A sack gripper has two long side plates that hang from a top plate. Their far ends are free and would spread or twist, so a tie goes across each end; 600 a year.

Measure from the gripper's middle. The side plates are 15 mm thick and stand on edge, with inner faces at ±148 mm. Each has one M8 thread, 18 mm deep, in its end edge, at ±155.5 mm. At one end of the gripper a pressure gauge's block sits behind the tie, with M8 threads at ±40 mm on the same line. The same part must serve both ends.

A swinging sack can push the tie with 1 kN at its middle. People take hold of the gripper here, and every kilogram counts at the end of the arm. The air is dusty but dry.

A plain bar is enough: 1 kN in the middle, between screws 311 mm apart, gives 78 N m. Flat bar of 40 × 20 mm in 6061-T6 then sees 29 MPa across its thin way, and weighs about 0.7 kg.

It is sawn to 326 mm, flush with the outsides of the side plates, so nothing catches on a sack.

Four 9 mm holes lie on one line, at ±155.5 mm for the side plates and ±40 mm for the gauge. Both bars get all four, so there is one part to make and stock, and a customer can move the gauge to the other end. With one screw in each plate the bar's broad flat face, pulled against the plate's end, keeps the plate from twisting.

All outer edges are chamfered 0.5 mm for the hands that hold it.

The part in CadQuery (millimetres):

```python
"""End bar."""

import cadquery as cq

EDGE_BREAK = 0.5
SIDE_AT = 148
SIDE_T = 15
END_H = 40
END_T = 20
CLEAR = {3: 3.4, 4: 4.5, 5: 5.5, 6: 6.6, 8: 9, 10: 11, 12: 13.5, 16: 17.5, 20: 22}

GAUGE_SCREWS = [(-40, 0), (40, 0)]
GRIP_L = 2 * (SIDE_AT + SIDE_T)
END_SPOTS = [(i * (SIDE_AT + SIDE_T / 2), 0) for i in (1, -1)]

result = (
    cq.Workplane("XY")
    .box(GRIP_L, END_H, END_T, centered=(True, True, False))
    .edges()
    .chamfer(EDGE_BREAK)
    .faces(">Z")
    .workplane(origin=(0, 0, END_T))
    .pushPoints(END_SPOTS + GAUGE_SCREWS)
    .hole(CLEAR[8])
)
```
